Please design the wheel that feeds a servo's last pinion. Heights are from the case's underside.

It is driven by a 12-tooth pinion, module 0.3, 20°, profile shift +0.4, at 9.0 mm centres and 4:1. That pinion's teeth run from z=34.4 to 37.5.

It must sit on, and turn with, a hardened pinion on its own axis. That pinion has 10 teeth, module 0.6, 25°, shift +0.12, each thinned by 0.02 mm, with their tips turned down to 6.2 mm where the wheel goes, from a shoulder at z=35.1 to the end at z=37.5.

At stall it passes 0.67 N m; running free it turns at 200 rpm, in grease. The output gear's top face is below at z=34.6, its shaft, 6.5 mm across, passes at 10.8 mm centres, and the cover's bosses are above at z=37.8. Quantity: 50,000 a year.

Tooth strength decides the material. At a 7.2 mm pitch radius, 0.67 N m is 93 N. On the full 2.4 mm face that gives 93 / (2.4 × 0.3) = 129 MPa, and a form factor near 0.35 takes it to about 370 MPa. Free-cutting brass would yield, so the wheel is 42CrMo4, turned, broached, hobbed and hardened.

It has 48 teeth with a shift of -0.4, which keeps the centres at 9.0 mm, and each tooth is thinned by 0.02 mm for backlash. The 2.4 mm face fills the pinion's seat and leaves 0.5 mm above the output gear.

A plain press fit would carry the torque by friction alone. The hole is toothed instead, to match the pinion. Its round lands are 0.04 mm tight on the 6.2 mm tips and centre the wheel, while the flanks have 0.01 mm of play and carry the torque. The rim, 14.76 mm across, clears the output shaft by 0.17 mm.

CAD program (CadQuery, mm):

```python
"""Third wheel. Its underside is at z = 0 here, which is z = 35.1 from the case's underside."""

import math
import cadquery as cq


def mesh(module, pinion, wheel, shift=0.4, angle=20):
    """The pinion's profile is shifted out, and the wheel's in by as much."""
    return {"pinion": (module, pinion, shift, angle), "wheel": (module, wheel, -shift, angle)}


SECOND_MESH = mesh(0.3, 12, 48)
OUTPUT_MESH = mesh(0.6, 10, 26, shift=0.12, angle=25)  # broad roots: 205 N at stall is 260 MPa in the output gear's brass teeth
BACKLASH = 0.02  # off each tooth
STUB_PRESS = 0.04
GEAR_EDGE = 0.1
STUB_PLAY = 0.01  # across each stub tooth: its tip centres the wheel
THIRD_FACE = 2.4
THIRD_STUB_D = 6.2
THIRD_PILOT_D = 4.8


def tip_d(gear):
    module, teeth, shift, angle = gear
    return module * (teeth + 2 + 2 * shift)


def polar(r, angle):
    return r * math.cos(angle), r * math.sin(angle)


def half_tooth(gear, r, backlash):
    """Half the angle that an involute tooth covers at radius r."""
    module, teeth, shift, angle = gear
    a = math.radians(angle)
    here = math.acos(min(1, module * teeth / 2 * math.cos(a) / r))
    thickness = module * (math.pi / 2 + 2 * shift * math.tan(a)) - backlash
    return thickness / (module * teeth) + math.tan(a) - a - math.tan(here) + here


def tooth_gaps(gear, height, backlash=BACKLASH):
    """The gaps between involute teeth; one tooth points along +x."""
    module, teeth, shift, angle = gear
    root = module * (teeth / 2 - 1.25 + shift)
    out = tip_d(gear) / 2 + 0.05 * module
    start = module * teeth / 2 * math.cos(math.radians(angle))
    middle = (start + out) / 2

    def flank(r, side):
        return polar(r, side * (math.pi / teeth - half_tooth(gear, r, backlash)))

    gap = (
        cq.Workplane("XY")
        .moveTo(*flank(root, -1))
        .lineTo(*flank(start, -1))
        .threePointArc(flank(middle, -1), flank(out, -1))
        .lineTo(out + module, 0)
        .lineTo(*flank(out, 1))
        .threePointArc(flank(middle, 1), flank(start, 1))
        .lineTo(*flank(root, 1))
        .close()
        .extrude(height)
        .val()
    )
    return (
        cq.Workplane("XY")
        .polarArray(0, 180 / teeth, 360, teeth)
        .eachpoint(lambda loc: gap.moved(loc))
    )


def stub_hole(gear, stub_d, pilot_d, height):
    """The broached hole that takes a pinion's stub teeth, tight on their round tips."""
    pilot = cq.Workplane("XY").circle(pilot_d / 2 + 0.01).extrude(height)
    return (
        cq.Workplane("XY")
        .circle((stub_d - STUB_PRESS) / 2)
        .extrude(height)
        .cut(tooth_gaps(gear, height, BACKLASH - STUB_PLAY))
        .union(pilot)
    )


def ring_section(bore, outside, height, edge):
    r, R = bore / 2, outside / 2
    return [(r + edge, 0), (R - edge, 0), (R, edge), (R, height - edge), (R - edge, height), (r + edge, height), (r, height - edge), (r, edge)]


gear = SECOND_MESH["wheel"]
blank = ring_section(THIRD_PILOT_D, tip_d(gear), THIRD_FACE, GEAR_EDGE)
hole = stub_hole(OUTPUT_MESH["pinion"], THIRD_STUB_D, THIRD_PILOT_D, THIRD_FACE)

result = (
    cq.Workplane("XZ")
    .polyline(blank)
    .close()
    .revolve(360, (0, 0, 0), (0, 1, 0))
    .cut(tooth_gaps(gear, THIRD_FACE))
    .cut(hole)
)
```
